The middle prong of a pallet robot ends in a nose with a laser scanner inside. The foot of that nose needs a skirt, which closes it and carries a rubber safety edge.

Heights are from the hall floor; x is from the chassis centre, negative toward the nose.
- The prong's two side walls end at x = -640. Their outer faces are 124 mm off the centre line.
- An 8 mm floor plate lies inside, 30 to 38 mm high.
- The scanner needs a free view from 67 to 93 mm high, all round. Its front is at x = -736.
- The safety edge is 34 mm high, centred at 43 mm, and goes round the front and both corners in straight lengths. Its cable enters 60 mm off the centre line, on the left as one looks from the chassis centre toward the nose (y = -60), 52 mm high.
- Forks pass 131 mm off the centre line.

The edge is pressed by hand force only. 200 a year.

This is a light guard, so 3 mm S235 sheet is enough, laser cut and bent in one strip.

The strip follows the walls' outer faces at 124 mm, and stays 7 mm clear of the forks. It runs forward from x = -640, turns 45 degrees at -712, and closes across the front at -740. Four equal bends with a 3 mm inner radius give flat faces, as the straight lengths of the safety edge need. The inner face at the front is at -737, just ahead of the scanner.

It stands from 30 to 67 mm high. The lower edge is level with the underside of the floor plate, to which it is welded, and the upper edge stops where the scanner's view begins. Its ends are welded to the side walls.

An 8 mm hole in the front face takes the edge's cable.

The model, in CadQuery:

```python
"""Nose skirt."""

import math

import cadquery as cq

GROUND = 30
MID_W = 124
MID_FRONT = -640
NOSE_X = -740
NOSE_CUT = 28
NOSE_T = 3
NOSE_SLOT = (67, 93)
LEAD_D = 8
LEAD_Z = 52
NOSE_LEAD_Y = -60


def nose_block(inset, r):
    """The solid nose, its sides and front set in by inset, its bends rounded to r."""
    return (
        cq.Workplane("XY", origin=(NOSE_X + inset, 0, GROUND))
        .box(
            MID_FRONT - NOSE_X - inset,
            2 * (MID_W - inset),
            NOSE_SLOT[0] - GROUND,
            centered=(False, True, False),
        )
        .edges("|Z and <X")
        .chamfer(NOSE_CUT - inset * (2 - math.sqrt(2)))
        .edges("|Z and (not >X)")
        .fillet(r)
    )


lead_hole = (
    cq.Workplane("YZ", origin=(NOSE_X, NOSE_LEAD_Y, LEAD_Z))
    .circle(LEAD_D / 2)
    .extrude(NOSE_T)
)

result = nose_block(0, 2 * NOSE_T).cut(nose_block(NOSE_T, NOSE_T)).cut(lead_hole)
```
